The lower half of a toy drone's sealed battery pack holds the cell, slides in from the tail and latches until a child's finger frees it; 50,000 a year. From the floor under the craft's centre, nose towards -y, it rides on rails at x = ±9 topped at z = 10.2, between walls 20.8 apart, and passes a rear wall from y = 26.8 to 27.8 with a notch 10.8 wide down to a sill at z = 7.45; its lid meets it at z = 18, and behind y = 28 it continues the 25.6 mm wide fuselage to a tail no further than y = 38. The cell, 18 x 44 x 8 on 0.2 mm tape, lies from y = -14 to 30, and a plug with a 6.4 x 3 neck, its top at z = 18, sits in the front end at y = -19 between collars 1.5 apart.

A child handles this, so the cell's floor stays unbroken and the catch hangs outside it. ABS gives a springy arm and welds to a lid. It is injection moulded, with a slide from the rear for the gap above the arm.

The case is 20.4 mm wide with 0.95 mm walls. The front wall is 1.3 mm, notched for the plug's neck. Small steps along the rims locate the lid.

The catch is 10 mm wide and 1.2 mm thick, rooted at y = 15. Its square barb hangs 0.85 mm below the sill and stands 0.4 mm in front of the wall, since it swings rearward as it lifts. A ramp lets it click in by itself. Freeing it takes 1.1 mm of lift at the barb, which strains the root by about 1.3%, acceptable for short bends in ABS. The tray's floor stops the arm soon after. The finger pad sits in a recess under the tail.

The model, in CadQuery:

```python
"""Battery tray."""

import math
import cadquery as cq

PARTING = 18  # seam between the upper and the lower mouldings
WALL = 1.0
DRAFT = 1.0
PLAY = 0.2  # between mouldings that slide or nest
PAST_HULL = 17  # half width at which ribs and profiles have passed through the fuselage's wall
HULL = [(-37.5, 8.1, 6.7, 22.0, 23.8, 11.4), (-35, 9.7, 8.1, 22.6, 25.2, 9.8), (-32, 11.4, 9.6, 23.0, 26.5, 8.0), (-27.5, 12.9, 10.8, 23.2, 27.7, 6.0),
        (-22, 13.4, 11.5, 23.1, 28.5, 4.7), (-14, 13.5, 12.0, 22.9, 29.1, 4.1), (0, 13.5, 12.4, 22.7, 29.3, 4.0), (14, 13.5, 11.7, 23.2, 28.9, 4.1),
        (22, 13.4, 10.9, 23.6, 28.3, 4.6), (28, 12.8, 10.0, 23.8, 27.3, 5.7), (31.5, 11.7, 9.0, 23.6, 26.9, 6.7), (33.7, 10.2, 7.7, 23.3, 26.5, 7.7),
        (35.2, 8.0, 5.9, 23.0, 26.0, 8.7), (36.2, 5.8, 4.2, 22.8, 25.5, 9.5)]
BELLY_FULLNESS, HULL_DRAFT = 4.0, 2.5
SEAM = 28
TAIL = 35.3
TAIL_DECK = 26.2  # flat top of the battery's cap
TAIL_BEVEL = [(34.9, 22.2, 2.5), (33.5, 25.0, 2), (32.2, TAIL_DECK, 1.6)]  # y, z, radius
CELL_FRONT = -14
CASE_HALF, CASE_FRONT, CASE_BOTTOM, CASE_WALL = 10.2, -19, 10.2, 0.95
CASE_EDGE_R, CASE_NOSE_R = 0.8, 2.5
END_WALL = 1.3  # the walls that carry plug and socket, and the one that joins cap and case, are thicker
TONGUE_W, TONGUE_H = 0.4, 0.4  # step that locates the lid on the tray for welding
CATCH_W, CATCH_T, CATCH_SLOT, CATCH_ROOT, CATCH_TIP = 10, 1.2, 1.0, 15, 32.5
CATCH_GAP = (1.0, 1.45, 2.6)  # under the tray's floor: at the root, at the barb and at the tip
BARB_Y, BARB_H, BARB_LAND, BARB_RAMP = 26.4, 0.95, 0.7, 35  # the barb swings rearward as it lifts, and has room for that at the sill
PLUG = (6.4, 4.0, 3.0)  # two poles at 3.0 pitch, with one chamfered corner as its key
PLUG_Z = PARTING - PLUG[2] / 2


def slope(degrees):
    return math.tan(math.radians(degrees))


def outline(corners, inset=0.0):
    """A wire through anticlockwise corners (x, y, radius), with all its edges moved in by inset."""
    points, bends = [cq.Vector(x, y) for x, y, _ in corners], []
    for k, (here, (_, _, radius)) in enumerate(zip(points, corners)):
        a, b = (here - points[k - 1]).normalized(), (points[(k + 1) % len(points)] - here).normalized()
        turn = math.atan2(a.cross(b).z, a.dot(b))
        corner = here + cq.Vector(-a.y - b.y, a.x + b.x) * (inset / (1 + a.dot(b)))
        run = (radius - inset * math.copysign(1, turn)) * abs(math.tan(turn / 2)) if radius else 0
        bends.append((corner - a * run, a, corner + b * run, run))
    edges = []
    for (start, way, end, run), following in zip(bends, bends[1:] + bends[:1]):
        edges += [cq.Edge.makeTangentArc(start, way, end)] if run else []
        edges.append(cq.Edge.makeLine(end, following[0]))
    return cq.Wire.assembleEdges(edges)


def evenly(steps, count):
    """For count places at even distances along a run of steps: the step's index and the fraction of it that is passed."""
    run = [sum(steps[:k]) for k in range(len(steps) + 1)]
    for i in range(count):
        s = run[-1] * i / (count - 1)
        k = min(sum(r <= s for r in run), len(steps)) - 1
        yield k, (s - run[k]) / steps[k]


def faired(rows, count):
    """count rows at even steps, on curves that pass through the given rows and never overshoot them."""
    steps = [math.hypot(b[0] - a[0], max(abs(v - u) for u, v in zip(a[1:], b[1:]))) for a, b in zip(rows, rows[1:])]
    rates = [[(v - u) / step for u, v in zip(a, b)] for a, b, step in zip(rows, rows[1:], steps)]
    slopes = [rates[0], *([2 * p * q / (p + q) if p * q > 0 else 0 for p, q in zip(a, b)] for a, b in zip(rates, rates[1:])), rates[-1]]
    out = []
    for k, t in evenly(steps, count):
        h = steps[k]
        out.append([(1 + 2 * t) * (1 - t) ** 2 * a + t * (1 - t) ** 2 * h * p + t * t * (3 - 2 * t) * b + t * t * (t - 1) * h * q
                    for a, b, p, q in zip(rows[k], rows[k + 1], slopes[k], slopes[k + 1])])
    return out


def thinned(rows, wall, ways):
    """Rows of the surface that lies a wall further in; ways tells for each size whether it then shrinks or grows."""
    out = []
    for k, row in enumerate(rows):
        a, b = rows[max(k - 1, 0)], rows[min(k + 1, len(rows) - 1)]
        out.append([row[0], *(row[i] + way * wall * math.hypot(1, (b[i] - a[i]) / (b[0] - a[0])) for i, way in enumerate(ways, 1))])
    return out


def belly_section(y, half, bottom):
    """The fuselage below the seam: a full superellipse that leans in by the draft."""
    power, depth = 2 / BELLY_FULLNESS, PARTING - bottom
    lean, fine = slope(HULL_DRAFT) * depth, []
    for k in range(401):
        down, out = math.sin(k * math.pi / 400) ** power if 0 < k < 400 else 0, math.cos(k * math.pi / 400)
        fine.append(cq.Vector((half - lean * down) * math.copysign(abs(out) ** power, out), y, PARTING - depth * down))
    steps = [(b - a).Length for a, b in zip(fine, fine[1:])]
    points = [fine[i] + (fine[i + 1] - fine[i]) * t for i, t in evenly(steps, 13)]
    ways = [cq.Vector(-lean, 0, way * depth).normalized() * (sum(steps) / 12) for way in (-1, 1)]
    belly = cq.Edge.makeSpline(points, tangents=ways, parameters=list(range(13)), scale=False)
    seam = cq.Edge.makeLine(cq.Vector(-half, y, PARTING), cq.Vector(half, y, PARTING))
    return cq.Wire.assembleEdges([belly, seam])


def hull(wall=0.0):
    """The lower half of the fuselage from visor to battery cap, or the room a wall further in."""
    rows = faired(thinned(HULL, wall, (-1, -0.8, -0.7, -1, 1)), 30)
    return cq.Workplane(obj=cq.Solid.makeLoft([belly_section(row[0], row[1], row[-1]) for row in rows]))


def across(corners, half_width, inset=0.0):
    """A side profile (y, z, radius), drawn to the same width on both sides of the middle."""
    side = cq.Location(cq.Plane.named("YZ", (-half_width, 0, 0)))
    return cq.Workplane(obj=cq.Solid.extrudeLinear(outline(corners, inset).moved(side), [], cq.Vector(2 * half_width, 0, 0)))


def cap_profile(wall):
    """The battery's cap from the side."""
    front = SEAM + PLAY + wall * (END_WALL / WALL - 1)
    return across([(front + PARTING * slope(DRAFT), 0, 0), (TAIL - PARTING * slope(4), 0, 0), (TAIL, PARTING, 0), *TAIL_BEVEL,
                   (front + (TAIL_DECK - PARTING) * slope(DRAFT), TAIL_DECK, 0), (front, PARTING, 0)], PAST_HULL, wall)


def rectangle(x0, x1, y0, y1):
    return [(x0, y0, 0), (x1, y0, 0), (x1, y1, 0), (x0, y1, 0)]


def block(corners, z_from, z_to, degrees, inset=0.0):
    """A drafted block on an outline: it grows by the angle on its way from the first height to the second."""
    grown = abs(z_to - z_from) * slope(degrees)
    wires = [outline(corners, d).moved(cq.Location((0, 0, z))) for z, d in ((z_from, inset), (z_to, inset - grown))]
    return cq.Workplane(obj=cq.Solid.makeLoft(wires, True))


def plug_notch(y, top):
    """The notch in a cross wall that takes the neck of the battery's plug or socket."""
    half = (PLUG[0] + PLAY) / 2
    return block(rectangle(-half, half, y - 2, y + 2), PLUG_Z - PLUG[2] / 2, top, DRAFT)


def catch_recess(wall=0.0):
    """The room for the catch's pad under the cap, or that room with its walls."""
    half = CATCH_W / 2 + CATCH_SLOT + wall
    return block(rectangle(-half, half, SEAM - 1, TAIL + 1), CASE_BOTTOM + wall, 0, DRAFT)


def battery_half(wall=0.0):
    """Case and cap below the seam as a solid, or the room a wall further in."""
    thin = wall * CASE_WALL / WALL
    corners = rectangle(-CASE_HALF, CASE_HALF, CASE_FRONT + wall * END_WALL / WALL - thin, SEAM + 2 * END_WALL + wall)
    corners[:2] = [(x, y, CASE_NOSE_R) for x, y, _ in corners[:2]]
    case = block(corners, PARTING, CASE_BOTTOM + thin, -DRAFT, thin)
    if CASE_EDGE_R > thin:
        case = case.faces("<Z").edges("not >Y").fillet(CASE_EDGE_R - thin)
    return hull(wall).intersect(cap_profile(wall)).cut(catch_recess(thin)).union(case)


def tongues():
    """The steps along the inside of the case's two long rims."""
    inner = CASE_HALF - CASE_WALL
    tongue = block(rectangle(inner, inner + TONGUE_W, CELL_FRONT, SEAM - WALL), PARTING, PARTING + TONGUE_H, -DRAFT)
    return tongue.union(tongue.mirror("YZ"))


def catch_back():
    """y and z along the catch's upper face, from its root to its tip."""
    return [(y, CASE_BOTTOM - gap) for y, gap in zip((CATCH_ROOT, SEAM + PLAY, CATCH_TIP), CATCH_GAP)]


def make_battery_tray():
    root, knee, tip = catch_back()
    heel, under, barb = CATCH_ROOT - 1.2 * CATCH_T, knee[1] - CATCH_T, knee[1] - CATCH_T - BARB_H
    ramp = BARB_Y - BARB_LAND - (BARB_H + 0.1) / slope(BARB_RAMP)
    # the catch: a finger lifts its pad to free the pack
    catch = across([(heel - 0.1, CASE_BOTTOM, 0), (heel, root[1] - CATCH_T, 1), (ramp, under + 0.1, 0), (BARB_Y - BARB_LAND, barb, 0), (BARB_Y, barb, 0),
                    (BARB_Y, under, 0), (knee[0] + PLAY, under, 0), (knee[0] + 1.6, tip[1] - CATCH_T, 0.8), (tip[0], tip[1] - CATCH_T, 0.5), (*tip, 0),
                    (*knee, 0), (*root, 0.4), (CATCH_ROOT, CASE_BOTTOM, 0)], CATCH_W / 2)
    return (
        battery_half()
        .cut(battery_half(WALL))
        .cut(plug_notch(CASE_FRONT, PARTING + 1))
        .union(tongues())
        .union(catch)
    )


result = make_battery_tray()
```
